The fixed outer gear of a planetary stage sits in an aluminium housing, in a 64.5 mm bore 17 mm deep with a shoulder at the far end. It must hold 34 N m, also when the housing is at 100 °C or more.

Taking the seat's open end as zero, three planets run from 0.9 to 12.9 mm. They have 27 teeth of module 0.8, 20 degrees, on an 18 mm radius. They are already in place, on a 52 mm carrier, when this gear goes in, so it has to find its mesh with them from the open end, by hand and without force on the teeth.

The housing is square outside and will squeeze the gear by up to 0.026 mm on the radius, least at the flats. The gearbox may lose 10 arcmin at its output. Quantity: 300 a year.

72 teeth follow from 2 × 18/0.8 + 27. They run right through the ring, so they can be broached, in tempered 42CrMo4 tube that needs no later hardening to distort it. The tooth gaps are 0.028 mm wide of nominal, to leave play after the housing has squeezed the ring.

Finding the mesh is solved outside: the leading 4 mm is a nose of 64.4 mm, loose in the bore. The ring turns on it by hand until it drops over the planets, helped by a 1 mm chamfer at the teeth. Only then is it pressed.

The rest is 64.58 mm, 0.08 mm tight. That grip is gone after 0.08/(11.5 × 10⁻⁶ × 64.5) = 108 K, so the last 4 mm takes a straight knurl that keys into the aluminium. A groove 1.1 mm wide ahead of it gives the knurl a square cutting front and catches the chips.

The part in CadQuery (millimetres):

```python
"""Ring gear."""

import math
import cadquery as cq

LEAD_IN = 0.5  # chamfer of bores, spigots and shaft ends
RING_GRIP = 0.08
MODULE, PRESSURE_ANGLE = 0.8, 20
RING_THINNING = 0.028  # the ring is broached with more room, since its housing closes it, most on the diagonals
SUN_TEETH = 18
PLANET_TEETH = 27
RING_TEETH = SUN_TEETH + 2 * PLANET_TEETH
RING_D = 64.5
RING_W = 17
RING_BORE, RING_CHAMFER = 56.3, 1  # its tips are cut back from the planets' roots
RING_NOSE_L, RING_NOSE_PLAY = 4, 0.1  # on this loose nose it is turned by hand until it drops over the planets, and only then pressed
RING_KNURL_L = 4  # a straight knurl 0.8 on its rear end keys it into the housing at any angle; it is left plain here
CHIP_GROOVE_D, CHIP_GROOVE_W = 63.7, 1.1  # it gives the knurl a square front, which cuts its own way and doesn't squeeze the ring, and it keeps the chips


def polar(r, angle):
    return r * math.cos(math.radians(angle)), r * math.sin(math.radians(angle))


def flank(teeth, inner, outer, thinning):
    """(radius, angle from the tooth's middle) up an involute flank."""
    alpha, pitch_r = math.radians(PRESSURE_ANGLE), MODULE * teeth / 2
    base = pitch_r * math.cos(alpha)
    half = (math.pi * MODULE / 2 - thinning) / (2 * pitch_r) + math.tan(alpha) - alpha
    low, high = (math.sqrt(max((r / base) ** 2 - 1, 0)) for r in (inner, outer))
    rolls = [low + (high - low) * k / 4 for k in range(5)]
    return [(base * math.hypot(1, t), math.degrees(half - t + math.atan(t))) for t in rolls]


def gear_outline(teeth, inner, outer, thinning):
    """A toothed outline between two radii, with a tooth on +x."""
    rise, step = flank(teeth, inner, outer, thinning), 360 / teeth
    foot, tip = rise[0][1], rise[-1][1]
    outline = cq.Workplane("XY").moveTo(*polar(inner, -foot))
    for k in range(teeth):
        middle = k * step
        outline = (
            outline
            .spline([polar(r, middle - a) for r, a in rise[1:]], includeCurrent=True)
            .threePointArc(polar(outer, middle), polar(outer, middle + tip))
            .spline([polar(r, middle + a) for r, a in rise[-2::-1]], includeCurrent=True)
            .threePointArc(polar(inner, middle + step / 2), polar(inner, middle + step - foot))
        )
    return outline.close()


RING_GAPS = (RING_TEETH, MODULE * (RING_TEETH / 2 - 1.1), MODULE * (RING_TEETH / 2 + 1.25), -RING_THINNING)

bore_r = RING_BORE / 2
press_r = (RING_D + RING_GRIP) / 2
nose_r = (RING_D - RING_NOSE_PLAY) / 2
groove_r = CHIP_GROOVE_D / 2

ring = (
    cq.Workplane("XZ")
    .polyline([
        (bore_r + LEAD_IN, 0),
        (press_r - LEAD_IN, 0),
        (press_r, LEAD_IN),
        (press_r, RING_KNURL_L),
        (groove_r, RING_KNURL_L),
        (groove_r, RING_KNURL_L + CHIP_GROOVE_W),
        (press_r, RING_KNURL_L + CHIP_GROOVE_W),
        (press_r, RING_W - RING_NOSE_L - LEAD_IN),
        (nose_r, RING_W - RING_NOSE_L),
        (nose_r, RING_W - LEAD_IN),
        (nose_r - LEAD_IN, RING_W),
        (bore_r + RING_CHAMFER, RING_W),
        (bore_r, RING_W - RING_CHAMFER),
        (bore_r, LEAD_IN),
    ])
    .close()
    .revolve(360, (0, 0, 0), (0, 1, 0))
    .cut(gear_outline(*RING_GAPS).extrude(RING_W))
)

result = ring
```
